- Left-hand pivot of a robot's tilting head, which swings ±130° between two cheeks.
- Datum: the floor of a round seat in the head's iron ear, 95 mm across and 4 deep. Outward is positive.
- Ball bearing, 100 × 140 × 20 mm, in the cheek from 32 to 52 mm.
- Lip seal, 100 mm bore, from 16 to 28 mm.
- The head's other bearing is 260 mm away. A twist of 3.1 kNm at peak puts up to 12 kN on this one.
- Two cables, 8 and 6 mm, pass through the middle in a rubber grommet for a 56 mm hole.
- The pivot goes in from outside, after the head is in place.
- 1,500 a year.

Because the head is already between the cheeks, the pivot has to enter through the cheek and be screwed on from outside. Five M8 × 70 screws run through its full 58 mm length into the ear. The bearing's 12 kN acts 42 mm from the ear, or 0.50 kNm, which adds about 0.50 / (5 × 0.039 / 2) = 5.1 kN to the worst screw.

A 94.94 mm spigot centres the pivot in the ear. One journal of 100.01 mm, from 12 to 52 mm, serves both seal and bearing, so they are ground in one pass and stay in line. With only a 0.8 mm chamfer at 45° on its front edge, a square step would be left from 94.94 to 98.4 mm. The seal is already in the cheek when the pivot goes in, and its lip, which is a little under 100 mm when free, could catch on that step and fold or be cut. So a smooth 20° taper leads up to the journal from 5 to 12 mm. It starts at the spigot's 94.94 mm and ends 4 mm short of the seal. A 110 mm flange, 6 mm thick, stops the bearing's inner ring on the outside.

Hollow 42CrMo4 bar already has most of the 56 mm bore that the grommet needs. The piece is turned, drilled and then ground on the journal.

CAD program (FreeCAD, mm):

```python
"""Head trunnion."""

import math
import FreeCAD as App
import Part
from FreeCAD import Vector

PLAY = 0.06
RING_FIT = 0.012  # of a bearing's rings: k5 on the shaft and N7 in the housing
LEAD_IN = 0.8
CLEARANCE = {8: 9}


def circle_of(d, count, start=0):
    angles = [math.radians(start + 360 * k / count) for k in range(count)]
    return [(d / 2 * math.cos(a), d / 2 * math.sin(a)) for a in angles]


FLANGE_FROM = 52
HEAD_BEARING_BORE = 100  # ball bearing 61920 100x140x20
JOURNAL = HEAD_BEARING_BORE + RING_FIT

CHEEK = 140
EAR_OUTER = 92
EAR_SEAT = CHEEK - FLANGE_FROM
TRUNNION_BORE = 56
TRUNNION_PILOT = 95
SEAL_TAPER = 7  # length of the taper, at 20 degrees, that opens the seal's lip as the trunnion goes in
FLANGE = 110

bore_r = TRUNNION_BORE / 2
pilot_r = (TRUNNION_PILOT - PLAY) / 2
journal_r = JOURNAL / 2
flange_r = FLANGE / 2
pilot_end = EAR_OUTER - EAR_SEAT + 1
shoulder = CHEEK - EAR_SEAT
length = shoulder + 6

# The half section (r, z) with a lead-in on each square outside corner
HEAD_TRUNNION = [
    (bore_r, LEAD_IN),
    (bore_r + LEAD_IN, 0),
    (pilot_r - LEAD_IN, 0),
    (pilot_r, LEAD_IN),
    (pilot_r, pilot_end),
    (journal_r, pilot_end + SEAL_TAPER),
    (journal_r, shoulder),
    (flange_r - LEAD_IN, shoulder),
    (flange_r, shoulder + LEAD_IN),
    (flange_r, length - LEAD_IN),
    (flange_r - LEAD_IN, length),
    (bore_r + LEAD_IN, length),
    (bore_r, length - LEAD_IN),
]
TRUNNION_SCREWS = circle_of(78, 5)

points = [Vector(r, 0, z) for r, z in HEAD_TRUNNION]
profile = Part.Face(Part.makePolygon(points + points[:1]))
trunnion = profile.revolve(Vector(0, 0, 0), Vector(0, 0, 1), 360)

holes = [Part.makeCylinder(CLEARANCE[8] / 2, length + 2, Vector(x, y, -1)) for x, y in TRUNNION_SCREWS]
result = trunnion.cut(Part.makeCompound(holes))
Part.show(result)
```
